The moving table of a sealed slider, 1,000 a year, takes 35 N·m of roll. With x and y from its middle and z from the slider's underside, the channel is 58 mm wide above a floor at z 6; covers at z 47 to 50 leave a 34 mm slot. Hardened rails, 124 × 9 × 4 mm, have their faces at y ±27.8, z 22.5. Their 4 mm balls return at y ±19.4 through caps at x ±62. A 24 × 36 mm ball nut on axis z 26.5 has its flange at x 62. A 45 mm strip at z 50 passes over 46 mm long, 8 mm rollers at x ±40, z 55 and under sprung ones at x ±69, z 54, backed by 78 × 9 × 3 mm bars. Lip seals run at z 31; grease enters at y ±19.4, z 38. The load sits at z 69, on M6 screws 70 mm square and 5 mm pins at (25, 35) and (−25, −35).

The strip must pass through the table while the load's path stays whole. So a block in the channel and a table above the covers are joined by a neck 31 mm wide, which clears the slot by 1.5 mm a side. 

A 6063 extrusion brings the screw's way, the 4.4 mm ball returns, the seal grooves and the rail seats along the whole length. Milling shortens the lower block to 124 mm and cuts a well for the rollers at each end. Between the wells a bridge 68 mm long and 7 mm thick joins the table's sides to the neck. Roll loads the bolts on each side with 500 N, 19.5 mm out: 500 × 19.5 × 6 / (68 × 7²) = 18 MPa.

Four pads carry the load. They are faced from the milled underside, which keeps them parallel to the rails. The nut's seat is 24.4 mm wide, so the nut can settle on the screw's axis before it is tightened.

The model, in CadQuery:

```python
"""Carriage."""

import cadquery as cq

FRONT = (-1, 0, 0)
REAR = (1, 0, 0)
DOWN = (0, 0, -1)
SIDES = (-1, 1)
PITCH = {2.5: 0.45, 3: 0.5, 4: 0.7, 5: 0.8, 6: 1}
LEAD_IN = 0.4
PIN_PRESS = 0.02  # each dowel is pressed into one undersize hole; the other is H7
HALF, HEIGHT = 44, 50
TRACK_Z = 22.5
RETURN_Y = 19.4
RETURN_D = 4.4
RAIL_H = 9
CARRIAGE_RAIL_T = 4
GLUE_GAP = 0.05
SEAL_Y = 25.6
SEAL_Z = 31
SEAL_BULB = 2.4
SEAL_T = 1.2
CAP_SCREW_Z = 7.5
CAP_PEG_D = 2
CAP_PEG_L = 2
CAP_PEG_Y = 16.9
CAP_PEG_Z = 4.2
NIPPLE_Y, NIPPLE_Z, GREASE_X = 19.4, 38, -50
TABLE_END, TABLE_UNDER, TABLE_Z, PAD_Z = 75.5, 51, 66.2, 69
PAD_X, PAD_Y, TABLE_BOLT, TABLE_PIN_X = (18, 46), 30.5, 35, 25  # four M6 on a 70 square, two 5 mm pins pressed in; the load has an H7 hole for one and a slot, H7 across, for the other
LID_SCREWS = [(a * 9, b * 36) for a in SIDES for b in SIDES]
BLOCK_END, BLOCK_HALF, BLOCK_UNDER, BLOCK_TOP, NECK = 62, 27.8, 7, 44, 15.5
WAY_HALF, BRIDGE_END, BRIDGE_Z, WELL_Z = 23.5, 34, 58, 49  # the strip's way through the carriage
ROLLER_D = 8
AXLE_D = 4
NOTCH_W = 4.2
NOTCH_END = 28.6
CREST_X, CREST_Z, PRESS_X, PRESS_Z = 40, 55, 69, HEIGHT + ROLLER_D / 2
BAR_W, BAR_L, BAR_T, BAR_SCREW_Y = 9, 78, 3, 34.5  # the bar that takes the springs
AXIS_Z = 26.5
NUT_D = 24
NUT_L = 36
SCREW_WAY = 20
NUT_SEAT = NUT_D + 0.4
NUT_SCREWS = [(a * 7, AXIS_Z + b * 14) for a in SIDES for b in SIDES]


def span(a, b):
    return (min(a, b), max(a, b))


def about(middle, size):
    return (middle - size / 2, middle + size / 2)


def symmetric(half):
    """A whole outline from its right half."""
    return half + [(-x, *rest) for x, *rest in reversed(half)]


def rectangle(x, y, r=0):
    return [(x[0], y[0], r), (x[1], y[0], r), (x[1], y[1], r), (x[0], y[1], r)]


def outline(corners):
    """A sketch through corners (x, y) or (x, y, radius)."""
    points = [c[:2] for c in corners]
    sketch = cq.Sketch().polygon(points + points[:1])
    for x, y, *r in corners:
        if r and r[0]:
            sketch = sketch.reset().vertices(cq.selectors.NearestToPointSelector((x, y, 0))).fillet(r[0])
    return sketch.reset()


def pilot(d, depth):
    """Diameter and depth of the tap drill."""
    pitch = PITCH[d]
    return round((d - pitch) * 20) / 20, depth + 2.5 * pitch


def drill(body, *groups):
    """Kinds: drill, sink (90 degrees), tap, and ream or bore, which have a lead-in."""
    for _, kind, d, depth, into, points in groups:
        profile = [(d, 0), (d, depth)]
        if kind == "tap":
            profile += [(pilot(d, depth)[0], depth), pilot(d, depth)]
        elif kind in ("ream", "bore"):
            profile = [(d + 2 * LEAD_IN, 0), (d, LEAD_IN), (d, depth)]
        elif kind == "sink":
            profile = [(d, 0), (d - 2 * depth, depth)]
        tool = (
            cq.Workplane("XZ")
            .polyline([(0, 0), *[(width / 2, z) for width, z in profile], (0, profile[-1][1])])
            .close()
            .revolve(360, (0, 0, 0), (0, 1, 0))
            .val()
        )
        places = [cq.Location(cq.Plane(origin=p, normal=into)) for p in points]
        body = body.cut(cq.Compound.makeCompound([tool.moved(place) for place in places]))
    return body


def mill(body, *pockets):
    for _, x, y, z, r in pockets:
        r = min(r, (x[1] - x[0]) / 2 - 0.005, (y[1] - y[0]) / 2 - 0.005)
        body = body.cut(
            cq.Workplane("XY", origin=(0, 0, z[0]))
            .placeSketch(outline(rectangle(x, y, r)))
            .extrude(z[1] - z[0])
        )
    return body


RAIL_SEAT_Y, RAIL_SEAT_H = BLOCK_HALF - CARRIAGE_RAIL_T - GLUE_GAP, RAIL_H + 2 * GLUE_GAP


def carriage_outline():
    rail, back = about(TRACK_Z, RAIL_SEAT_H), RAIL_SEAT_Y
    throat, bulb = about(SEAL_Z, SEAL_T), about(SEAL_Z, SEAL_BULB)
    return symmetric([
        (BLOCK_HALF - 1.5, BLOCK_UNDER), (BLOCK_HALF, BLOCK_UNDER + 1.5), (BLOCK_HALF, rail[0]), (back, rail[0]), (back, rail[1]), (BLOCK_HALF, rail[1]),
        (BLOCK_HALF, throat[0]), (SEAL_Y + SEAL_BULB / 2, throat[0]), (SEAL_Y + SEAL_BULB / 2, bulb[0], 0.5), (SEAL_Y - SEAL_BULB / 2, bulb[0], 1),
        (SEAL_Y - SEAL_BULB / 2, bulb[1], 1), (SEAL_Y + SEAL_BULB / 2, bulb[1], 0.5), (SEAL_Y + SEAL_BULB / 2, throat[1]), (BLOCK_HALF, throat[1]),
        (BLOCK_HALF, BLOCK_TOP, 1), (NECK, BLOCK_TOP, 1.5), (NECK, TABLE_UNDER, 0.8), (HALF, TABLE_UNDER, 0.5), (HALF, PAD_Z),
        (PAD_Y, PAD_Z), (PAD_Y, TABLE_Z), (WAY_HALF, TABLE_Z), (WAY_HALF, BRIDGE_Z, 0.5)])


CARRIAGE_VOIDS = [(0, AXIS_Z, SCREW_WAY), *[(side * RETURN_Y, TRACK_Z, RETURN_D) for side in SIDES]]
CARRIAGE_ENDS = [("block end", span(end * BLOCK_END, end * (TABLE_END + 10)), about(0, 2 * HALF), (BLOCK_UNDER, TABLE_UNDER), 0) for end in SIDES]
CARRIAGE_STEPS = [("between the pads", x, span(side * (PAD_Y - 5), side * (HALF + 5)), (TABLE_Z, PAD_Z), 0)
                  for side in SIDES for x in ((-TABLE_END - 6, -PAD_X[1]), (-PAD_X[0], PAD_X[0]), (PAD_X[1], TABLE_END + 6))]
CARRIAGE_WELLS = [("roller well", span(end * BRIDGE_END, end * (TABLE_END + 5)), about(0, 2 * WAY_HALF), (WELL_Z, TABLE_Z), 3.2) for end in SIDES]
ROLLERS = [(end * x, z) for x, z in ((CREST_X, CREST_Z), (PRESS_X, PRESS_Z)) for end in SIDES]
CARRIAGE_NOTCHES = [("axle notch", about(x, NOTCH_W), span(side * (WAY_HALF - 4), side * NOTCH_END), (z - AXLE_D / 2, TABLE_Z), NOTCH_W / 2)
                    for x, z in ROLLERS for side in SIDES]
CARRIAGE_RECESSES = [("recess for the spring bar", about(end * PRESS_X, BAR_W + 0.4), about(0, BAR_L + 0.4), (TABLE_Z - BAR_T, TABLE_Z), 3.2) for end in SIDES]
BAR_SCREWS = [(end * PRESS_X, side * BAR_SCREW_Y) for end in SIDES for side in SIDES]
TABLE_BOLTS = [(a * TABLE_BOLT, b * TABLE_BOLT) for a in SIDES for b in SIDES]
TABLE_PINS = [(side * TABLE_PIN_X, side * TABLE_BOLT) for side in SIDES]
CAP_SCREWS = [(side * RETURN_Y, TRACK_Z + up * CAP_SCREW_Z) for side in SIDES for up in SIDES]
CAP_PEGS = [(side * CAP_PEG_Y, TRACK_Z + up * CAP_PEG_Z) for side in SIDES for up in SIDES]
NIPPLES = [(-BLOCK_END, side * NIPPLE_Y, NIPPLE_Z) for side in SIDES]
CARRIAGE_HOLES = [
    ("table", "tap", 6, 12, DOWN, [(x, y, PAD_Z) for x, y in TABLE_BOLTS]),
    ("table pins", "ream", 5 - PIN_PRESS, 8, DOWN, [(x, y, PAD_Z) for x, y in TABLE_PINS]),
    ("cover", "tap", 3, 7, DOWN, [(x, y, TABLE_Z) for x, y in LID_SCREWS]),
    ("spring bar", "tap", 3, 6.5, DOWN, [(x, y, TABLE_Z - BAR_T) for x, y in BAR_SCREWS]),
    ("grease way", "drill", 3.3, BLOCK_TOP - TRACK_Z, DOWN, [(GREASE_X, side * RETURN_Y, BLOCK_TOP) for side in SIDES]),
    ("grease way plug", "tap", 4, 4, DOWN, [(GREASE_X, side * RETURN_Y, BLOCK_TOP) for side in SIDES]),
    ("grease nipple", "tap", 4, 5.2, REAR, NIPPLES), ("nipple passage", "drill", 2.5, BLOCK_END + GREASE_X + 1, REAR, NIPPLES),
    ("nut seat", "bore", NUT_SEAT, NUT_L + 2, FRONT, [(BLOCK_END, 0, AXIS_Z)]),
    ("nut", "tap", 3, 8, FRONT, [(BLOCK_END, y, z) for y, z in NUT_SCREWS]),
    *[(name, kind, d, depth, (-end, 0, 0), [(end * BLOCK_END, y, z) for y, z in places]) for end in SIDES for name, kind, d, depth, places in (
        ("return cap", "tap", 2.5, 6.5, CAP_SCREWS), ("pegs of the return cap", "drill", CAP_PEG_D, CAP_PEG_L + 1, CAP_PEGS),
        ("mouth of the return bore", "sink", RETURN_D + 0.6, 0.3, [(side * RETURN_Y, TRACK_Z) for side in SIDES]))]]

carriage = cq.Workplane("YZ", origin=(-TABLE_END, 0, 0)).placeSketch(outline(carriage_outline())).extrude(2 * TABLE_END)
for y, z, d in CARRIAGE_VOIDS:
    carriage = carriage.cut(cq.Workplane("YZ", origin=(-TABLE_END, y, z)).circle(d / 2).extrude(2 * TABLE_END))
carriage = mill(carriage, *CARRIAGE_ENDS, *CARRIAGE_STEPS, *CARRIAGE_WELLS, *CARRIAGE_RECESSES, *CARRIAGE_NOTCHES)
carriage = drill(carriage, *CARRIAGE_HOLES)

result = carriage
```
